We need a holder for the idler pulley of a belt axis that also sets the belt's tension. Each robot has three, so 1,200 a year.

Datum: idler axis at x = 0, mounting floor at z = 0; the belt leaves toward −x. All in mm.

The idler has flanges 22 across and runs on a 5 mm pin, 26 long. Its bearing rings stack 19.4 wide, centred at z = 14. The floor has one M5 thread at x = 20. A carriage passes over everything at z = 27. Behind the idler there is room to x = 35, and beyond that a way at least 3.5 wide, along x at y = 0 and z = 4.5, lets in a straight hex driver during assembly.

The two belt spans together pull with up to 280 N. The idler must move 3 along x to tension the belt, by a fine adjustment, and must not creep back. Indoors, dry.

With 280 N on a 5 mm pin, support decides the shape. Held at one end, the pin would see 280 x 9.75 / 12.3 = 222 MPa. Held at both ends it sees 280 x 19.5 / 8 / 12.3 = 56 MPa. So this is a fork with a 19.5 mm gap, milled from steel bar, 36 x 18 x 26 mm, which passes 1 mm under the carriage.

The pin hole is 4.97 mm for a press fit. It is reamed before the gap is milled, so both legs stay in line. The upper leg is only 2.25 mm thick, but half the pull over 13 x 2.25 mm is 5 MPa. The gap ends at x = 12, 1 mm behind the flanges.

A slot with 3 mm of travel takes the M5 clamp screw. Its seat is sunk to z = 9, so the head stays below the carriage. An M4 thread runs in from the tail for a jack screw that bears on the clamp screw. It sets the tension finely and blocks creep.

The model, in build123d:

```python
"""Tensioner."""

from build123d import *

THREAD_PITCH = {3: 0.5, 4: 0.7, 5: 0.8, 6: 1, 20: 1.5}
BELT_Z = 14
IDLER_PIN_D = 5
IDLER_PIN_GRIP = 0.03
IDLER_RING_L = 19.4
TENSIONER_X, TENSIONER_W, TENSIONER_H, FORK_GAP = (-6, 12, 30), 18, 26, IDLER_RING_L + 0.1  # nose, throat and tail
TENSION_SCREW_X, TENSION_TRAVEL, TENSION_SLOT, TENSION_SINK, TENSION_SEAT = 20, 3, 5.7, 10.5, 9
LEFT = (-1, 0, 0)
STANDING = (Align.CENTER, Align.CENTER, Align.MIN)
CUT = Mode.SUBTRACT


def block(x, y, z, mode=Mode.ADD):
    """A box between two limits on each axis."""
    with Locations((sum(x) / 2, sum(y) / 2, sum(z) / 2)):
        Box(abs(x[1] - x[0]), abs(y[1] - y[0]), abs(z[1] - z[0]), mode=mode)


def patch(x, y, radius=0, mode=Mode.ADD):
    """A rectangle between two limits on each axis of the sketch."""
    with Locations((sum(x) / 2, sum(y) / 2)):
        if radius:
            RectangleRounded(abs(x[1] - x[0]), abs(y[1] - y[0]), radius, mode=mode)
        else:
            Rectangle(abs(x[1] - x[0]), abs(y[1] - y[0]), mode=mode)


def across(size, about=0):
    return about - size / 2, about + size / 2


def rod(points, way, d, length, mode=Mode.ADD):
    with Locations(*(Plane(p, z_dir=way) for p in points)):
        Cylinder(d / 2, length, align=STANDING, mode=mode)


def drill(points, way, d, depth):
    rod(points, way, d, depth, CUT)


def tap(points, way, m, depth, through=False):
    """Tapped holes; a blind one is drilled two pitches deeper than its thread."""
    drill(points, way, m, depth)
    if not through:
        drill(points, way, m - THREAD_PITCH[m], depth + 2 * THREAD_PITCH[m])


nose, throat, tail = TENSIONER_X
with BuildPart() as tensioner:
    with BuildSketch():
        patch((nose, tail), across(TENSIONER_W), 2)
        with Locations((TENSION_SCREW_X, 0)):
            SlotCenterToCenter(TENSION_TRAVEL, TENSION_SLOT, mode=CUT)
        Circle((IDLER_PIN_D - IDLER_PIN_GRIP) / 2, mode=CUT)
    extrude(amount=TENSIONER_H)
    block((nose, throat), across(TENSIONER_W), across(FORK_GAP, BELT_Z), CUT)
    with BuildSketch(Plane.XY.offset(TENSION_SEAT)), Locations((TENSION_SCREW_X, 0)):  # the clamp screw's head lies under the carriage
        SlotCenterToCenter(TENSION_TRAVEL, TENSION_SINK)
    extrude(amount=TENSIONER_H, mode=CUT)
    tap([(tail, 0, TENSION_SEAT / 2)], LEFT, 4, tail - TENSION_SCREW_X, through=True)  # jack screw, which bears on the clamp screw

result = tensioner.part
```
